A milled arm, open on its right side, needs a cover over that side and the underside, to keep drips off a rail and screw. Measure from the screw's axis at the arm's root: x right, y rearward, z up.

The arm's underside is at z −35, flat from x −13.5 to 11, with M2.5 threads at x 3, y −40, −140, −240 and −340. End pieces stand at y 0 and y −367. The front one has a plug that reaches back over the cover's wall to y −361.2, with its underside at z 10.7. Inside, the carriage runs along the whole length and reaches x 11.5; at y −16 two fixed screw heads reach x 12. Outside, its bracket runs past at x 16. The two are joined by a blade whose lower face is at z 11.25; it passes over the cover's upper edge and must not touch it.

A hand wiping the arm may press on that edge with 20 N over some 100 mm. We make 60 machines a year, with one cover each.

The side wall has to stand in a gap of 4.5 mm, between the carriage at x 11.5 and its bracket at x 16. A 2 mm sheet from x 13 to 15 leaves 1.5 mm to the carriage, and 1 mm to the screw heads inside and to the bracket outside.

The cover is therefore an L with a single bend, laser-cut from 5052-H32, deburred and anodised. A hand wipes along the upper edge and may press on it with 20 N. Deburring alone would leave its corners sharp enough to cut, so both are rounded by 0.3 mm along the whole length, before anodising. The upper edge ends at z 10.5, 0.75 mm under the blade and 0.2 mm under the front end piece's plug. A bent wall may come out 0.3 mm too high, so its height of 47.5 mm is toleranced +0/−0.5 mm. The wall stands free there, held only by the bend. With 20 N spread over 100 mm it gives 20 × 45.5³ / (3 × 70 000 × 67) = 0.13 mm. The lower leg's own spring adds about 0.1 mm, so the wall stays clear of the carriage.

The lower leg lies flat on the arm's underside and is held by four countersunk M2.5 screws. Their holes are drilled after bending, which places the wall from the bend and not from the blank. The length is 366.8 mm, 0.1 mm short of the end piece at each end.

The model, in build123d:

```python
"""Arm cover."""

from build123d import *

RIGHT = (1, 0, 0)
REAR = (0, 1, 0)
DOWN = (0, 0, -1)
CUT = Mode.SUBTRACT
CLEARANCE = {2.5: 2.9, 3: 3.4, 4: 4.5, 5: 5.5}
SUNK_HEAD = 2.24  # ISO 10642: head over thread
COVER = 2
ARM_W = 30
ARM_LOW = -37
ARM_L = 367
ARM_SLOT = (10.5, 15)
ARM_COVER_SCREWS = [(3, y) for y in (-340, -240, -140, -40)]


def spots(way, level, points=((0, 0),)):
    """Places on the face at that level which looks along way; points give the other two coordinates, in the order x, y, z."""
    axis = [abs(v) for v in way].index(1)
    return [Plane((*p[:axis], level, *p[axis:]), x_dir=REAR if axis == 0 else RIGHT, z_dir=way).location for p in points]


def across_y(y):
    """The sketch plane (x, z) at y; it extrudes toward the front."""
    return Plane.XZ.offset(-y)


def hole(places, d, depth):
    with Locations(*places):
        Cylinder(d / 2, depth, align=(Align.CENTER, Align.CENTER, Align.MAX), mode=CUT)


def cone(places, d, depth):
    with Locations(*places):
        Cone(d / 2 - depth, d / 2, depth, align=(Align.CENTER, Align.CENTER, Align.MAX), mode=CUT)


def countersunk(places, size, depth):
    hole(places, CLEARANCE[size], depth)
    cone(places, SUNK_HEAD * size, (SUNK_HEAD * size - CLEARANCE[size]) / 2)


def folded(thickness, *points):
    """The section of folded sheet whose middle line has these corners."""
    with BuildSketch() as section:
        with BuildLine():
            FilletPolyline(*points, radius=1.5 * thickness)
        trace(line_width=thickness)
    return section.sketch


x, z = (ARM_W - COVER) / 2, ARM_LOW + COVER / 2
with BuildPart() as cover:
    extrude(across_y(-0.1) * folded(COVER, (1.5 - ARM_W / 2, z), (x, z), (x, ARM_SLOT[0])), amount=ARM_L - 0.2)
    fillet(cover.edges().filter_by(Axis.Y).group_by(Axis.Z)[-1], 0.3)  # a hand wipes along the upper edge
    countersunk(spots(DOWN, ARM_LOW, ARM_COVER_SCREWS), 2.5, COVER)

result = cover.part
```
